- Closes the loading opening on top of a balance's glass chamber, and slides to the rear.
- Datum: the top of the plastic rails it lies on, and the front stop it meets when shut.
- The frame's opening is 139 mm long. Behind it a flat bar, level with the rails, carries the door as far as 162.4 mm from the stop.
- Side guides are 148 mm apart. Lips over the door's edges are 141 mm apart, 3.5 mm above the rails, and end 138.5 mm behind the stop.
- A handle is held by two 3.5 mm pins through the door, 20 mm to each side of the middle and 23 mm behind its front edge. Their 6 mm heads below the glass meet the bar and end the travel.
- At least 100 mm must open, with under 3 N. Friction on the plastic is about 0.3.
- Transparent; wiped with 70% ethanol.
- 20,000 are made each year.

People watch the sample through this door and wipe it with ethanol, so it is soda-lime glass. At 3 mm thick it has 0.5 mm of room under the lips.

The width of 147 mm leaves 0.5 mm to each guide and puts 3 mm of glass under each lip. The length of 162 mm covers the opening and 23 mm of the rear bar, which keeps draughts out.

The pin heads stop the door after 139 - 3 - 23 = 113 mm, and all of that is clear opening. The door then overhangs and wants to tip, but 25 mm of it is still under the lips, which hold it down. It weighs 147 x 162 x 3 mm x 2.5 g/cm³ = 0.18 kg, or 1.8 N. Tipped, it presses on bar and lips with about 4 N in all, so at a friction of 0.3 it slides with under 1.3 N.

The pin holes are 4 mm wide, so the pins go in without touching their edges, and 21 mm from the front edge.

With only the four corners rounded, the long edges of the glass would stay sharp and could cut a hand that wipes the door or reaches in past it. So the edges all round both faces have a ground bevel of 0.5 mm at 45 degrees. Of the 3 mm of glass under each lip, 2.5 mm stays flat.

CAD program (CadQuery, mm):

```python
"""Top door."""

import cadquery as cq

GLASS, PLAY = 3, 0.25
OPENING_YS = (-35, 104)
LID_W = 147
LID_L = 162
BEVEL = 0.5  # ground all round both faces, so that no edge cuts a hand
GRIP_Y = -12
GRIP_PEGS = (-20, 20)
PEG_D = 3.5
LID_HOLES = [(LID_W / 2 + x, GRIP_Y - OPENING_YS[0]) for x in GRIP_PEGS]

result = (
    cq.Workplane("XY")
    .box(LID_W, LID_L, GLASS, centered=False)
    .edges("|Z")
    .fillet(1)
    .faces("|Z")
    .edges()
    .chamfer(BEVEL)
    .cut(
        cq.Workplane("XY")
        .pushPoints(LID_HOLES)
        .circle(PEG_D / 2 + PLAY)
        .extrude(GLASS)
    )
)
```
